The lower half of a USB radio dongle's housing carries the circuit board and is closed for good by an upper ABS half. With x from the plug's root, y from the middle and z from the underside, the halves meet at z = 3.75 on an outline 18 mm wide from x = 1.2 to 45, with a neck 16.4 mm wide ahead of it from x = 0, where a cap's mouth stops; the board is 40 x 14.8 x 0.8 mm, starts at x = 3 with its underside at z = 2.4, and has 1.6 mm holes at (12.5, 4.4) and (24, -4.4). Above each hole the upper half has a boss that holds the board down and is bored 1.83 mm up to z = 6, and the plug's 12 x 4.5 mm shell leaves the front centred on the seam. Plugging in may take 35 N, in children's hands, and 20,000 dongles are built a year.

The board must be placed, supported and kept from sliding back when the plug is pushed in. An ABS tray does this without screws, and can be welded to the upper half. A flat rim would meet the upper half over its full width of 1.2 mm, which spreads the energy of an ultrasonic weld too thinly to melt it evenly. Ridges 0.3 mm high and 0.6 mm wide at the foot therefore run along the middle of the rim, and melt first. They break for about 0.4 mm at each corner, and stop 0.5 mm short of the plug's shell to keep the melt off it.

Two pins rise from 3.2 mm shoulders at z = 2.4. At 1.63 mm they press lightly into the 1.6 mm holes and go on to z = 5.4, into the upper bosses. The bosses' bores leave them 0.1 mm of play all round, so each pin carries its load from its shoulder alone. If they took the whole 35 N, their shear stress would be 35 / (2 x 2.09) = 8.4 MPa. With the board pressing 0.4 mm above the shoulder on average, their bending stress would be 17.5 x 0.4 / 0.425 = 16.5 MPa, and ABS yields at about 40 MPa.

A cross rib at x = 39 to 40.1 supports the board's far end. The floor is 1.35 mm thick, which leaves 1.05 mm under the board for solder joints. The walls are about 1.2 mm, and the board has 0.4 mm free at each side. Half of the plug's opening, with 0.05 mm of play a side, is cut in the front wall, so the tray draws straight out of its tool.

CAD program (build123d, mm):

```python
"""Dongle bottom."""

import functools
import math
from build123d import *

RIB = 1.2
DRAFT = 0.6
SLOPE = math.tan(math.radians(DRAFT))
DONGLE_L = 45
DONGLE_W = 18
DONGLE_H = 7.5
DONGLE_NOSE = 1.2
DONGLE_STEP = 0.4
DONGLE_WALL = 1.35
USB_A = (15, 12, 4.5)
DONGLE_BOARD_Z = 2.4
DONGLE_PINS = [(12.5, 4.4), (24, -4.4)]
DONGLE_PIN_D = 1.63
WELD_RIDGE = (0.6, 0.3)  # width at the foot, height


def profile(*points, rounds=()):
    """A half section (radius, z) to revolve; rounds: (corner, radius)."""
    with BuildSketch(Plane.XZ) as half:
        with BuildLine():
            Polyline(*points, close=True)
        make_face()
        for corner, radius in rounds:
            fillet(half.vertices().sort_by_distance((*points[corner], 0))[0], radius)
    return half.sketch


def turned(*points, rounds=()):
    with BuildPart() as body:
        revolve(profile(*points, rounds=rounds), Axis.Z)
    return body.part


def post(d, root, tip):
    """A drafted round post or core pin, d across at its tip."""
    return turned((0, root), (d / 2 + abs(tip - root) * SLOPE, root), (d / 2, tip), (0, tip))


def rib(x0, x1, y0, y1, root, tip, slope=SLOPE):
    """A drafted block or pocket that has these sides at its tip."""
    grow = 2 * abs(tip - root) * slope
    with BuildPart() as body:
        for z, more in ((root, grow), (tip, 0)):
            with BuildSketch(Plane.XY.offset(z)), Locations(((x0 + x1) / 2, (y0 + y1) / 2)):
                Rectangle(x1 - x0 + more, y1 - y0 + more)
        loft(ruled=True)
    return body.part


def dongle_half(top):
    """A tray that opens toward the seam; x runs from the plug's root to the far end."""
    seam, way = DONGLE_H / 2, 1 if top else -1
    outer = seam + way * seam
    with BuildPart() as half:
        with BuildSketch(Plane.XY.offset(seam)), Locations((DONGLE_NOSE, 0)):
            RectangleRounded(DONGLE_L - DONGLE_NOSE, DONGLE_W, 1.2, align=(Align.MIN, Align.CENTER))
        extrude(amount=way * seam, taper=DRAFT)
        fillet(half.faces().sort_by(Axis.Z)[-1 if top else 0].edges(), 0.6)
        with BuildSketch(Plane.XY.offset(seam)):
            RectangleRounded(4, DONGLE_W - 2 * DONGLE_STEP - 0.8, 0.8, align=(Align.MIN, Align.CENTER))
        extrude(amount=way * (seam - DONGLE_STEP), taper=DRAFT)
        add(rib(DONGLE_NOSE + RIB, DONGLE_L - RIB, RIB - DONGLE_W / 2, DONGLE_W / 2 - RIB, seam, outer - way * DONGLE_WALL), mode=Mode.SUBTRACT)
        with Locations((0, 0, seam)):
            Box(2 * (DONGLE_NOSE + RIB) + 1, USB_A[1] + 0.1, USB_A[2] + 0.1, mode=Mode.SUBTRACT)
    return half.part


def weld_ridge(length):
    """A three-sided ridge along x, with the middle of its foot at the origin."""
    width, height = WELD_RIDGE
    with BuildPart() as ridge:
        with BuildSketch(Plane.YZ):
            Polygon((-width / 2, 0), (width / 2, 0), (0, height), align=None)
        extrude(amount=length / 2, both=True)
    return ridge.part


@functools.cache
def make_dongle_bottom():
    with BuildPart() as half:
        add(dongle_half(False))
        # Pins through the board into the top half, and a rib under its far end
        with Locations(*DONGLE_PINS):
            add(post(3.2, DONGLE_WALL, DONGLE_BOARD_Z))
            add(turned((0, DONGLE_BOARD_Z), (DONGLE_PIN_D / 2, DONGLE_BOARD_Z), (DONGLE_PIN_D / 2, 5.1), (0.5, 5.4), (0, 5.4)))
        add(rib(39, 40.1, -5, 5, DONGLE_WALL, DONGLE_BOARD_Z))
        # Ridges along the middle of the rim melt in the ultrasonic weld; they stop short of the corners and the plug
        side, corner, plug = (DONGLE_W - RIB) / 2, DONGLE_W / 2 - RIB, USB_A[1] / 2 + 0.5
        ridges = [(DONGLE_L - RIB / 2, 0, 2 * corner, 90)]
        for s in (1, -1):
            ridges += [((DONGLE_NOSE + DONGLE_L) / 2, s * side, DONGLE_L - DONGLE_NOSE - 2 * RIB, 0),
                       (DONGLE_NOSE + RIB / 2, s * (corner + plug) / 2, corner - plug, 90)]
        for x, y, length, turn in ridges:
            add(Location((x, y, DONGLE_H / 2), (0, 0, turn)) * weld_ridge(length))
    return half.part


result = make_dongle_bottom()
```
